An energy chain carries hoses and cables along a telescopic boom. This part supports its lower run beside the fixed boom section.

Lengths run forward from the rear pair of fixing screws; widths are from the chain's centre line:

- Two brackets below: M6 threads at 0 and 220, each 17.5 to both sides.
- Chain: 56 mm wide, 26 mm high, fixed end at 210, held by the front pair of screws, which pass through it and the part. The hoses need a cable tie there.
- Hoses and cables arrive from behind and lie in the part up to the chain.
- Support the chain to at least 700.
- A moving rest slides below. Its upright outer wall runs 36 to 38 mm outboard and comes back as far as 490.
- Chain and lines weigh under 5 kg.

Rain and site dirt; 60 a year.

The load is light but the length is not, so folded sheet is the natural choice: a channel of 1.9 mm galvanised steel, 790 mm long, that needs no paint. Its 26 mm walls stiffen the free end, which reaches 540 mm past the front bracket. Inside it is 66 mm wide and leaves the chain 5 mm each side.

From 300 mm forward, the outer wall and a 6 mm strip of floor are cut away. The moving rest's own wall travels there, and a full wall would leave it only about 1 mm. The inner wall stays whole and keeps the channel stiff.

Four 7 mm holes take the M6 screws. Two 6 mm holes at the chain's fixed end let a cable tie through.

CAD program (FreeCAD, mm):

```python
"""Chain tray. y runs forward, with the rear pair of screws at y = 760; x = 0 is the chain's centre line, and outboard is -x."""

import FreeCAD as App
import Part
from FreeCAD import Vector

SIDES = (-1, 1)
T2 = 1.9
TRAY_SCREW_X = 17.5
TRAY_U = (730, 1520)
TRAY_SCREWS = (760, 980)
TRAY_X = 35
TRAY_H = 26
TRAY_WALL = 1060
CHAIN_TIES = (955, 1485)


def rounded_block(x, z, radius):
    """A block from z up to the tray's rim, with its two long bottom edges rounded."""
    block = Part.makeBox(2 * x, TRAY_U[1] - TRAY_U[0], TRAY_H - z, Vector(-x, TRAY_U[0], z))
    edges = [e for e in block.Edges
             if abs(e.CenterOfMass.z - z) < 1e-6 and abs(abs(e.CenterOfMass.x) - x) < 1e-6]
    return block.makeFillet(radius, edges)


def drill(d, x, y):
    return Part.makeCylinder(d / 2, T2 + 2, Vector(x, y, -1))


def make_chain_tray():
    tray = rounded_block(TRAY_X, 0, 2 + T2).cut(rounded_block(TRAY_X - T2, T2, 2))
    cuts = [Part.makeBox(TRAY_X + 6, TRAY_U[1] - TRAY_WALL + 1, TRAY_H + 2, Vector(-2 * TRAY_X, TRAY_WALL, -1))]
    for s in SIDES:
        cuts.append(drill(6, s * 8, CHAIN_TIES[0]))
        for u in TRAY_SCREWS:
            cuts.append(drill(7, s * TRAY_SCREW_X, u))
    return tray.cut(cuts).removeSplitter()


result = make_chain_tray()
Part.show(result)
```
